- Joins an electric motor, with a pump on its front, to four rubber mounts in a carrier's cabinet.
- Datum: the motor's front flange, on the shaft's line; y runs back along the motor.
- Motor feet: 14 mm thick, M10 bolts at x = ±100, y = 60 and 200. The bolts are 25 mm long and go in from above.
- Rubber mounts: 40 mm in diameter, at x = ±100, y = −110 and 262. Each has an M8 thread in its top, 8 mm deep.
- Motor, pump and coupling weigh 44 kg together, centred near y = 104.
- Shocks of 3 g on rough ground.
- Oil may drip on it. 150 a year.

The mounts stand farther apart than the motor's feet, because the pump hangs out in front. A flat plate bridges the difference and needs no welding.

It is S235, 10 mm thick, cut by laser to 244 x 416 mm with 20 mm corners. That leaves 22 mm from the middle of every mount's hole to the edge. The thickness gives the M10 bolts a full diameter of thread in the plate itself. No nuts have to be held under the motor.

A window of 120 x 300 mm takes out metal that carries little, and lets dripping oil through. Two rails, 62 mm wide, remain. In a 3 g shock each carries about 650 N. The front mount's share, 275 N, acts 170 mm from the nearest foot: 47 Nm, or 54 MPa through the foot's threaded hole.

Four 9 mm holes take the screws into the mounts. They lie outside the motor's feet, so the whole set can be unscrewed from above and, with the oil tank off, lifted out.

CAD program (CadQuery, mm):

```python
"""Motor cradle. x starts from the shaft's line, y from the motor's flange; z = 0 is the plate's underside, 122 below the shaft's line."""

import cadquery as cq

CRADLE_T = 10
MOTOR_FEET = [(x, y) for x in (-100, 100) for y in (60, 200)]  # from the motor's flange
MOUNTS = [(x, y) for x in (-100, 100) for y in (-110, 262)]
CLEAR = {3: 3.4, 4: 4.5, 5: 5.5, 6: 6.6, 8: 9, 10: 11, 12: 13, 20: 22}

plate = (
    cq.Workplane("XY")
    .center(0, (MOUNTS[0][1] + MOUNTS[1][1]) / 2)
    .rect(2 * MOUNTS[-1][0] + 44, MOUNTS[1][1] - MOUNTS[0][1] + 44)
    .extrude(CRADLE_T)
    .edges("|Z")
    .fillet(20)
)
window = (
    cq.Workplane("XY")
    .center(0, 70)
    .rect(120, 300)
    .extrude(CRADLE_T)
    .edges("|Z")
    .fillet(30)
)
mount_holes = cq.Workplane("XY").pushPoints(MOUNTS).circle(CLEAR[8] / 2).extrude(CRADLE_T)
feet_holes = cq.Workplane("XY").pushPoints(MOTOR_FEET).circle(10 / 2).extrude(CRADLE_T)

result = plate.cut(window).cut(mount_holes).cut(feet_holes)
```
